When a life-size robot face smiles or speaks, its upper teeth show. They are one piece, glued under a flat nylon palate. Five sets a year.
- Two pegs on the palate, 1.8 mm across and 1.4 long, locate the piece. They stand 30.2 mm apart, level with each other.
- Palate and teeth are made apart. Each may be off by 0.2 mm over that distance, and the piece must always go on.
- The biting edge lies 10 mm below the palate. The lower teeth close to 0.4 mm from it.
- Room: 14 mm ahead of the line of the pegs, where the lips begin, and 17 mm behind it; 54 mm across. The middle must stay open: with the jaw closed, a servo 11.6 mm wide stands there from 6 mm behind that line, and reaches up to 5 mm below the palate.
- A wrongly driven jaw can bite with about 40 N.
- The teeth must look natural from half a metre.

Teeth need crisp edges and a smooth surface, and five sets a year pay for no mould, so the row is printed in resin.

It follows the front of an ellipse 40 mm wide and 60 long, measured along the middle of the gum. Eight teeth stand on a gum 5 mm wide and 3.3 high. They are 4 mm thick, with 0.7 mm taken off each for the gaps, and their free edges are rounded to 1.2 mm.

In a real mouth the middle teeth are the widest, at about 8.5 mm. Ten teeth at equal angles would look wrong: the two in the middle would be only 4.2 mm wide, and the last ones 6.2. So the eight are spaced 8.5, 6.5, 7.5 and 7 mm from the middle to each side, gaps included. They take 59 mm of the arch, and the holes for the pegs lie under the third tooth of each side.

Two round holes would hold the pegs too strictly. With 0.2 mm of play each they take up ±0.2 mm of distance, while the two parts together can be off by 0.4. So one hole is round, 2.0 mm, and sets the position. The other is a slot, 2.6 x 2.0, along the line of the pegs. Together they take up ±0.5 mm, and the row still can't turn noticeably. Both are 1.6 mm deep, under a tooth, where there is most material.

The pegs only locate. The flat of the gum carries the glue and the bite.

The model, in build123d:

```python
"""Upper teeth, drawn upside down: the flat of the gum lies on z = 0, and the biting edge at z = 10.

The lips are toward -y, and the line of the pegs is at y = -4.2.
"""

import math
from build123d import *

PRINT_PLAY = 0.2
PALATE_Z = -57
ARCH = (20, 30, 15.5)
TOOTH_WIDTHS = [8.5, 6.5, 7.5, 7]  # from the middle to each side, gaps included
TOOTH_ANGLES = [12.1, 31.8, 48.1, 63.4]  # where teeth of these widths have their middles on the arch
GUM_T = 5
BITE_Z = -67
PEG_D, PEG_L, PEG_SLOT = 1.8, 1.4, 2.6  # two locate each row of teeth, one in a round hole and one in a slot that points at it
LOW = (Align.CENTER, Align.CENTER, Align.MIN)
HIGH = (Align.CENTER, Align.CENTER, Align.MAX)
Z = Vector(0, 0, 1)
FLIP = Rot(180, 0, 0)


def frame(origin, z, x=None):
    """A place with its z and x axes along the given ways."""
    return Plane(origin=origin, x_dir=x, z_dir=z).location


def bore(places, d, depth, mode=Mode.SUBTRACT, rise=0):
    """A hole from each place down its z axis; with Mode.ADD a boss."""
    with Locations(*[place * Pos(0, 0, rise) for place in places]):
        Cylinder(d / 2, depth + rise, align=HIGH, mode=mode)


TOOTH_TURNS = [math.radians(side * angle) for side in (-1, 1) for angle in TOOTH_ANGLES]
TOOTH_SPOTS = [(ARCH[0] * math.sin(turn), ARCH[2] - ARCH[1] * math.cos(turn)) for turn in TOOTH_TURNS]
PEGS = (-15.1, -4.2), (15.1, -4.2)  # set by the palate, not by the teeth
height = PALATE_Z - BITE_Z

half, depth, middle = ARCH
with BuildPart() as row:
    with BuildSketch():
        with Locations((0, middle)):
            Ellipse(half + GUM_T / 2, depth + GUM_T / 2)
            Ellipse(half - GUM_T / 2, depth - GUM_T / 2, mode=Mode.SUBTRACT)
        with Locations((0, TOOTH_SPOTS[-1][1] + GUM_T - 1)):
            Rectangle(4 * half, 2 * depth, align=(Align.CENTER, Align.MIN), mode=Mode.SUBTRACT)
    extrude(amount=height / 3)
    for turn, spot, width in zip(TOOTH_TURNS, TOOTH_SPOTS, 2 * TOOTH_WIDTHS):
        along = Vector(half * math.cos(turn), depth * math.sin(turn), 0)
        with BuildPart(frame((*spot, 0), Z, along)) as tooth:
            Box(width - 0.7, GUM_T - 1, height, align=LOW)
            fillet(tooth.edges().sort_by(Axis.Z)[4:], 1.2)
    bore([Pos(PEGS[0]) * FLIP], PEG_D + PRINT_PLAY, PEG_L + PRINT_PLAY)
    with BuildSketch():
        with Locations(PEGS[1]):
            SlotOverall(PEG_SLOT, PEG_D + PRINT_PLAY)
    extrude(amount=PEG_L + PRINT_PLAY, mode=Mode.SUBTRACT)

result = row.part
```
